A pull rod slides in and out of a spring cylinder through its front plate. It needs a guide that can be taken out without opening the cylinder. The datum is the plate's outer face, outward positive.

- Rod: 45 mm diameter, 246 mm of stroke, moving with every robot cycle.
- Bush, bought: 45 mm bore, 50 mm outside, 40 mm long, pressed in. It must not creep outward with the rod.
- Plate: 66 mm bore, 21 mm deep; four M8 threads on a 98 mm circle.
- The rod's end fitting comes to within 79 mm of the plate. Keep inside 50 mm.
- Inside the cylinder a spring with 84 mm clear bore surrounds the rod.
- Side load is mainly the nose-heavy cylinder and its springs, which lean on the rod: about 25 kg with the rod fully out. The springs do not press on the guide.
- 300 a year.

With so little side load the guide's task is alignment, so I want one turned piece in which the bush seat and the locating diameter share an axis. C45 bar, blackened, does this.

The body is 66 mm across, a close fit in the plate, and reaches 30 mm inward. That leaves 8 mm of wall round the bush and stays well inside the spring. The bush seat is bored from the inner end and stops at a shoulder 10 mm outside the plate. The full 40 mm of bush is housed, and the shoulder stops it from creeping out. Beyond it the bore is 46 mm, which clears the rod.

A flange 124 mm wide and 10 mm thick takes the four M8 screws from outside. A short nose brings the total to 18 mm ahead of the plate, far from the rod's end fitting.

CAD program (build123d, mm):

```python
"""Rod guide."""

import math
from collections import namedtuple
from build123d import *

PITCH = {4: 0.7, 5: 0.8, 6: 1, 8: 1.25, 10: 1.5, 12: 1.75, 14: 1.5, 16: 2, 20: 2.5}  # M14 is a fine thread
CLEARANCE = {4: 4.5, 5: 5.5, 6: 6.6, 8: 9, 10: 11, 12: 13.5, 16: 17.5, 20: 22}
DRILL_POINT, JIG_POINT = 140, 118
LEAD_IN = 1
PLAY = 0.04
ROD_D = 45
GUIDE_D, GUIDE_FLANGE_D, GUIDE_FLANGE, GUIDE_NOSE, GUIDE_L, GUIDE_BUSH_D, GUIDE_BUSH_L = 66, 124, 10, 8, 30, 50, 40


def above(z, x=0, y=0):
    return Plane((x, y, z), (1, 0, 0), (0, 0, 1))


def polar(r, angle):
    return r * math.cos(math.radians(angle)), r * math.sin(math.radians(angle))


def ring(pcd, count, start=None):
    start = 180 / count if start is None else start
    return [polar(pcd / 2, start + k * 360 / count) for k in range(count)]


GUIDE_RING = ring(98, 4, 0)
Cut = namedtuple("Cut", "kind plane at d depth")


def cutter(cut):
    """The room that one hole or seat takes, with its mouth on z = 0."""
    r, depth = cut.d / 2, cut.depth
    if cut.kind in ("tap", "ream"):
        core, more = ((cut.d - PITCH[cut.d]) / 2, 2 * PITCH[cut.d]) if cut.kind == "tap" else (r - 0.1, 1)
        wall = [(r, 0), (r, -depth), (core, -depth), (core, -depth - more), (0, -depth - more - core / math.tan(math.radians(DRILL_POINT / 2)))]
    elif cut.kind in ("duct", "gauge", "step"):
        wall = [(r, 0), (r, -depth), (0, -depth - r / math.tan(math.radians((DRILL_POINT if cut.kind == "duct" else JIG_POINT) / 2)))]
    elif cut.kind in ("seat", "bore"):
        wall = [(r + LEAD_IN, 0), (r, -LEAD_IN), (r, -depth), (0, -depth)]
    else:
        wall = [(r, 0), (r, -depth), (0, -depth)]
    return turned([(0, 0), *wall])


def rooms(cuts):
    return [cut.plane.location * Pos(*at) * tool for cut in cuts.values() for tool in [cutter(cut)] for at in cut.at]


def outline(points, radius=0):
    """A polygon that faces +z, whichever way its points run. A third number rounds that corner."""
    area = sum(a[0] * b[1] - a[1] * b[0] for a, b in zip(points, [*points[1:], points[0]]))
    with BuildSketch() as sketch:
        with BuildLine():
            Polyline(*(p[:2] for p in (points if area > 0 else points[::-1])), close=True)
        make_face()
        if radius:
            fillet(sketch.vertices(), radius)
        for x, y, r in (p for p in points if len(p) == 3):
            fillet(sketch.vertices().sort_by_distance((x, y, 0))[0], r)
    return sketch.sketch


def turned(profile):
    """A profile of (radius, z), revolved about z."""
    with BuildPart() as part:
        revolve(Plane.XZ * outline(profile), Axis.Z)
    return part.part


def stepped(*steps, bore=(), edge=0.5):
    """A turned piece from (diameter, from, to) along z, less its bores, with the outside edges broken."""
    with BuildPart() as part:
        with BuildSketch(Plane.XZ) as section:
            for mode, rows in ((Mode.ADD, steps), (Mode.SUBTRACT, bore)):
                for d, z0, z1 in rows:
                    with Locations((0, z0)):
                        Rectangle(d / 2, z1 - z0, align=Align.MIN, mode=mode)
            face = section.face()
            around = lambda v: sum(face.is_inside((v.X + i * 0.01, v.Y + j * 0.01, 0)) for i in (-1, 1) for j in (-1, 1))
            if edge:
                chamfer([v for v in section.vertices() if v.X > 0.1 and around(v) == 1], edge)
        revolve(axis=Axis.Z)
    return part.part


def lathed(sizes):
    return stepped(*sizes["steps"], bore=sizes.get("bore", ()), edge=sizes.get("edge", 0.5))


GUIDE_TURNED = dict(steps=[(GUIDE_D - PLAY, -GUIDE_L, 0), (GUIDE_FLANGE_D, 0, GUIDE_FLANGE), (GUIDE_D, GUIDE_FLANGE, GUIDE_FLANGE + GUIDE_NOSE)], bore=[(GUIDE_BUSH_D, -GUIDE_L, GUIDE_BUSH_L - GUIDE_L), (ROD_D + 1, -GUIDE_L, GUIDE_FLANGE + GUIDE_NOSE)])
GUIDE_CUTS = {"screw": Cut("drill", above(GUIDE_FLANGE), GUIDE_RING, CLEARANCE[8], GUIDE_FLANGE)}
blank = lathed(GUIDE_TURNED)
cuts = GUIDE_CUTS

with BuildPart() as part:
    add(blank)
    add(rooms(cuts), mode=Mode.SUBTRACT)

result = part.part
```
